Please design the lever that a servo pushes to lower a wing flap.

Datum: the flap's hinge axis; y aft, z up, mm. The servo's shaft lies at y −53, z 2.5. Its arm has a 16 mm radius and points down, leaning 33° aft when the flap is up, and a pushrod of 2 mm wire, 53 mm between its ends, leads from it to your lever. The servo turns 75°; the flap must go from 0 to 40° down in that travel. There should be no play you can feel at the trailing edge.

The lever is fixed in the flap, whose flat underside is 5 mm below the hinge. The flap is a thin-walled plastic hollow with a slot for the root, 2.3 mm wide. The slot ends 22.15 mm behind the axis; its roof is 4.15 mm above the hinge at the axis and slopes down to 1.15 mm at the aft end.

The servo stalls at 0.75 N m. The air asks for about 0.3 N m at the hinge. It works outdoors, in dust. Twenty a year.

Seventy-five degrees at the servo for 40° at the flap means a lever longer than the servo's arm. With the eye at y 6, z −27.5, the radius is 28.1 mm and the linkage gives 40° at full travel. It also multiplies torque by about 1.9 on average, so the servo works well below stall.

The shape is flat: laser-cut from 2 mm 6061. Only the eye needs precision, so it is drilled and reamed to 2.04 for the 2 mm wire.

With the flap up, the rod acts on the leaning servo arm at only 10.1 mm, so at stall it carries 0.75 / 0.0101 = 74 N. On the eye that is 18 MPa of bearing pressure. At the flap's underside the lever is about 24 mm wide and sees only some 9 MPa in bending.

The root runs 22 mm aft and is bonded into a slot in the flap. That length spreads the load over the thin plastic, and a 3 mm hole at the hinge axis lets the glue key through.

The model, in FreeCAD:

```python
"""Flap horn, drawn flat with the hinge axis at the origin: x here is the brief's y (aft), y is its z (up), and the thickness runs along z."""

import math
import FreeCAD as App
import Part
from FreeCAD import Vector

HORN_T = 2
HORN_TAIL = 22
EYE_D = 2.04
FLAP_EYE = (6, -27.5)

y, z = FLAP_EYE
hinge_mid = Vector(-4 * math.sqrt(0.5), 4 * math.sqrt(0.5), 0)
eye_angle = (math.atan2(-2.4, 3.2) - math.pi) / 2
eye_mid = Vector(y + 4 * math.cos(eye_angle), z + 4 * math.sin(eye_angle), 0)

points = [
    Vector(0, 4, 0),
    Vector(HORN_TAIL, 1, 0),
    Vector(HORN_TAIL, -3.5, 0),
    Vector(y + 3.2, z - 2.4, 0),
]
hinge_start = Vector(-4, 0, 0)
eye_end = Vector(y - 4, z, 0)

edges = [Part.Arc(hinge_start, hinge_mid, points[0]).toShape()]
edges += [Part.LineSegment(a, b).toShape() for a, b in zip(points, points[1:])]
edges.append(Part.Arc(points[-1], eye_mid, eye_end).toShape())
edges.append(Part.LineSegment(eye_end, hinge_start).toShape())

part = Part.Face(Part.Wire(edges)).extrude(Vector(0, 0, HORN_T))
part = part.cut(Part.makeCylinder(1.5, HORN_T + 2, Vector(0, 0, -1)))
part = part.cut(Part.makeCylinder(EYE_D / 2, HORN_T + 2, Vector(y, z, -1)))

result = part
Part.show(result)
```
